A swinging fan frame on a small toy needs a pivot at each leg that also turns the leg. Your part goes in from outboard, once frame and cross tube are in place, and locks the two together.

Measured along the pivot axis from the craft's midline:
- outboard bearing: bore 4.5 mm, x = 27.9 to 30.0
- frame leg, in soft plastic: x = 22.85 to 27.65
- inboard bearing: bore 3.5 mm, x = 20.5 to 22.6
- cross tube: starts at x = 20.35, with 4.5 mm of depth for you

Leg and tube will take their holes from your shape. Both bearings are ABS, greased, and see splashes. The swing is 29°, a few times a minute. If someone forces the frame by hand, up to 70 N mm may pass through one pivot. There must be no looseness between leg and tube. Two per craft makes 100,000 a year.

The two bearing bores step down inward, so the pin does too, and goes in from one side. From outboard it has a head, a 4.35 mm journal, a key for the leg, a 3.35 mm journal and a key for the tube. Both journals have 0.15 mm of play.

The keys are squares with their corners turned off, 3.4 mm across flats in the leg and 2.6 mm in the tube. The smaller one is the weak section: 70 / (0.208 x 2.6³) = 19 MPa in shear, which acetal stands. Acetal also runs well on greased ABS. Both keys are pressed in, so nothing rattles, and tapered ends help them start.

The head, 5.6 mm across and 0.8 mm thick, stops 0.15 mm short of the outer bearing. A hole 6 mm deep in the head end leaves about 1.3 mm of wall in the thick journal, so that it doesn't sink as it cools.

CAD program (CadQuery, mm):

```python
"""Pivot pin. Along x, with its head outboard: a journal and a key for the leg, then a journal and a key for the rocker"""

import math

import cadquery as cq

LEG_X = (22, 28.5)
KNUCKLE_SINK = 0.85
WELL_GAP = 0.25
WELL_X = (LEG_X[0] - WELL_GAP, LEG_X[1] + WELL_GAP)
BEARING_D, BEARING_T, BEARING_PLAY, END_PLAY = (3.5, 4.5), 1.25, 0.15, 0.15  # inboard, outboard
KEY_AF, KEY_L = (2.6, 3.4), 4.5  # across the flats in the rocker and in the leg
PIN_HEAD = (5.6, 0.8)
PIN_X, ROCKER_X = WELL_X[1] + BEARING_T + END_PLAY, WELL_X[0] - BEARING_T - END_PLAY


def key_section(k, less=0):
    """A square with its corners turned off: 0 is the rocker's key, 1 the leg's."""
    return (
        cq.Sketch()
        .circle((BEARING_D[k] - BEARING_PLAY - less) / 2)
        .rect(KEY_AF[k] - less, KEY_AF[k] - less, mode="i")
    )


def pin_core():
    x = PIN_X + PIN_HEAD[1]
    return (
        cq.Workplane("XY")
        .polyline([(x - 6, 0), (x - 6, 0.8), (x, 0.9), (x, 0)])
        .close()
        .revolve(360, (0, 0), (1, 0))
    )


leg_in, leg_out = LEG_X[0] + KNUCKLE_SINK, LEG_X[1] - KNUCKLE_SINK
(head_d, head_h), tip = PIN_HEAD, ROCKER_X - KEY_L + 0.3
pin = cq.Workplane("YZ").workplane(offset=PIN_X).circle(head_d / 2).extrude(head_h)
for k, (start, shoulder, end) in ((1, (PIN_X, leg_out, leg_in)), (0, (leg_in, ROCKER_X, tip))):
    journal = (
        cq.Workplane("YZ")
        .workplane(offset=start)
        .circle((BEARING_D[k] - BEARING_PLAY) / 2)
        .extrude(shoulder - start)
    )
    key = (
        cq.Workplane("YZ")
        .workplane(offset=shoulder)
        .placeSketch(key_section(k))
        .extrude(end + 0.4 - shoulder)
    )
    lead_in = (
        cq.Workplane("YZ")
        .workplane(offset=end)
        .placeSketch(
            key_section(k, 2 * 0.4 * math.tan(math.radians(30))),
            key_section(k).moved(cq.Location(cq.Vector(0, 0, 0.4))),
        )
        .loft()
    )
    pin = pin.union(journal).union(key).union(lead_in)

result = pin.cut(pin_core())
```
